Moving plate of a spring-applied brake. Its axis is the datum.

- One side faces a magnet: inner pole 13.5 to 31 mm in diameter, outer pole 44 to 58 mm. The coil drives about 0.28 mWb through this plate from pole to pole. The inner pole stands back 0.1 mm.
- Three 7.3 N springs, 4.5 mm in diameter, push on that side on a 51 mm circle at 60, 180 and 300 degrees.
- The other side presses a friction ring, 34 to 44 mm.
- Three fixed 5 mm posts on the 51 mm circle, at 0, 120 and 240 degrees, guide it over 0.2 mm of travel, 0.3 mm when worn. They also take 0.17 N m of friction torque.
- A turning square hub, 17.7 mm over its corners, passes through the middle.
- Vacuum, -40 to 80 °C; it must not stick to the magnet.
- 20 a year.

The plate is part of the magnet's circuit, and that sets its thickness. The flux crosses it most tightly at the inner pole's edge: 0.28 mWb over π × 31 × 2 = 195 mm² is 1.4 T. At 1.5 mm it would be 1.9 T, more than stainless 430 carries well. So it is 2 mm of 430.

An outside diameter of 58 mm covers the outer pole and gives the springs a full seat. The 19 mm bore clears the hub's corners by about 0.6 mm. Three guide holes of 5.2 mm slide on the posts with 0.2 mm of play; each takes about 170 / (3 × 25.5) = 2.2 N from the friction torque.

The blank is laser-cut and the guide holes are drilled, for a smooth wall. Both faces are ground, since a 0.2 mm gap leaves little for warp. Electroless nickel keeps the plate from sticking to the pole in vacuum.

The part in OpenSCAD (millimetres):

```openscad
// Brake armature.

$fn = 96;

BRAKE_D = 58;
BRAKE_PCD = 51;
BRAKE_SCREWS = [0, 120, 240];
ARMATURE_T = 2;
ARMATURE_BORE = 19;
GUIDE_HOLE = 5.2;

module annulus(outside, inside) {
    difference() {
        circle(d = outside);
        circle(d = inside);
    }
}

// Places its children on a pitch circle.
module ring(pcd, angles) {
    for (angle = angles)
        rotate(angle)
            translate([pcd / 2, 0])
                children();
}

linear_extrude(ARMATURE_T)
    difference() {
        annulus(BRAKE_D, ARMATURE_BORE);
        ring(BRAKE_PCD, BRAKE_SCREWS)
            circle(d = GUIDE_HOLE);
    }
```
